The rotor of a 1,800 rpm alternator needs its shaft, 1,000 a year. Positions run along the axis from the engine's housing face, away from the engine:

- coupling hub, bore 70 with a 20 mm keyway, ending at 50
- aluminium fan, bore 75, 70 to 130
- rotor core, bore 90, 260 to 560
- exciter core, bore 65, 640 to 685
- sealed bearing 6310, 760 to 787
- magnet rotor, bore 35, 812 to 837, which must come off again

Hub and fan go on from the engine's end, the rest from the other. The engine drives the hub with 822 N m, nearly all of which goes to the rotor core. Core and coils weigh about 140 kg by estimate. The crankshaft carries the hub's end at -38, and the bearing the other. The rotor has only 2 mm of air gap, so sag and imbalance both matter.

Six parts have to reach their seats without scraping over another's. So the shaft is thickest at a 98 mm collar, against which the rotor core stops, and steps down toward both ends. Each part stops against one of these steps.

At the keyway 62.5 mm of solid section remains, and the stress is 16 × 822,000 / (π × 62.5³) = 17 MPa, low for C45. Stiffness asks for more. Taken as 80 mm throughout, the shaft sags 1,370 × 811³ / (48 × 205,000 × 2,010,000) = 0.04 mm, a fiftieth of the air gap.

Hub, fan and both cores are shrunk on with 0.07 to 0.09 mm; the hub has a key as well. Rings in two grooves secure fan and bearing. The magnet slides onto 34.97 mm. The shaft ends 1 mm inside it, so that an M10 bolt and washer clamp the magnet.

It is turned from bar, 866 mm long. The seats are ground, and the complete rotor is balanced. A grinding wheel can't reach into a sharp corner, and the radius it leaves would hold hub, fan and cores off their steps. So each of the six seats has an undercut at its step, 2.5 mm wide and 0.3 mm deep. Its floor is rounded into the walls with only 0.2 mm, which stays below the seat and so clears the sharp edges of the bores. In the hub's seat 69.5 mm remains, more than at the keyway.

The part in CadQuery (millimetres):

```python
"""Shaft."""

import cadquery as cq

CORE = (260, 560)
EXCITER = (640, 685)
BEARING_Z, BEARING, BEARING_TIGHT = 760, (50, 110, 27), 0.01  # 6310, sealed, clearance C3, on a k5 seat
CIRCLIP, FAN_CIRCLIP = (47, 2.15), (72, 2.65)  # grooves for DIN 471 50 x 2 and 75 x 2.5
PILOT = (812, 837)
BLOWER = (70, 130)
HUB_END = 50
KEY = (-22, 41)
KEY_W = 20
KEY_SINK = 7.5
SEAT_HUB, SEAT_FAN, SEAT_CORE, SEAT_EXCITER, SEAT_PILOT = 70, 75, 90, 65, 35
TIGHT, LARGE_TIGHT = 0.07, 0.09  # shrink fits, up to 70 across and above

MAGNET_BOLT = (10, 24)  # M10 thread: diameter, depth
SHAFT_END, CIRCLIP_Z = PILOT[1] - 1, BEARING_Z + BEARING[2]
SHAFT_STEPS = [
    (SEAT_HUB + TIGHT, -30),
    (SEAT_FAN + LARGE_TIGHT, HUB_END),
    (85, BLOWER[1]),
    (98, CORE[0] - 20),
    (SEAT_CORE + LARGE_TIGHT, CORE[0]),
    (80, CORE[1]),
    (SEAT_EXCITER + TIGHT, EXCITER[0]),
    (60, EXCITER[1]),
    (BEARING[0] + BEARING_TIGHT, BEARING_Z),
    (45, CIRCLIP_Z + 7),
    (SEAT_PILOT - 0.03, PILOT[0]),
]  # diameter, start
SHAFT_GROOVES = [(*CIRCLIP, CIRCLIP_Z), (*FAN_CIRCLIP, BLOWER[0] - FAN_CIRCLIP[1])]  # diameter, width, start
UNDERCUT = (2.5, 0.3, 0.2)  # width, depth, radius in the corners: run-out for the grinding wheel
UNDERCUTS = [
    (SEAT_HUB + TIGHT, HUB_END - UNDERCUT[0]),
    (SEAT_FAN + LARGE_TIGHT, BLOWER[1] - UNDERCUT[0]),
    (SEAT_CORE + LARGE_TIGHT, CORE[0]),
    (SEAT_EXCITER + TIGHT, EXCITER[0]),
    (BEARING[0] + BEARING_TIGHT, BEARING_Z),
    (SEAT_PILOT - 0.03, PILOT[0]),
]  # diameter of the seat, start


def shaft_profile():
    """Each step has a lead-in of 1 on its larger diameter."""
    points, before = [], 0
    for d, z in [*SHAFT_STEPS, (0, SHAFT_END)]:
        a, b = before / 2, d / 2
        points += [(a, z), (b - 1, z), (b, z + 1)] if b > a else [(a, z - 1), (a - 1, z), (b, z)]
        before = d
    return points


shaft = cq.Workplane("XZ").polyline(shaft_profile()).close().revolve(360, (0, 0, 0), (0, 1, 0))

for d, width, z in SHAFT_GROOVES:
    groove = cq.Workplane("XY", origin=(0, 0, z)).circle(SEAT_CORE / 2).circle(d / 2).extrude(width)
    shaft = shaft.cut(groove)

undercut_w, undercut_depth, undercut_r = UNDERCUT
for d, z in UNDERCUTS:
    undercut = cq.Workplane("XY", origin=(0, 0, z)).circle(d / 2 + 1).circle(d / 2 - undercut_depth).extrude(undercut_w)
    undercut = undercut.edges(cq.selectors.RadiusNthSelector(0)).fillet(undercut_r)  # the two edges of its floor
    shaft = shaft.cut(undercut)

key_floor = SEAT_HUB / 2 - KEY_SINK
keyway = (
    cq.Workplane("XZ", origin=(0, key_floor, sum(KEY) / 2))
    .slot2D(KEY[1] - KEY[0], KEY_W, 90)
    .extrude(key_floor - SEAT_HUB)
)
shaft = shaft.cut(keyway)

thread_d, thread_depth = MAGNET_BOLT
bore = cq.Workplane("XY", origin=(0, 0, SHAFT_END)).circle(thread_d / 2).extrude(-thread_depth)

result = shaft.cut(bore)
```
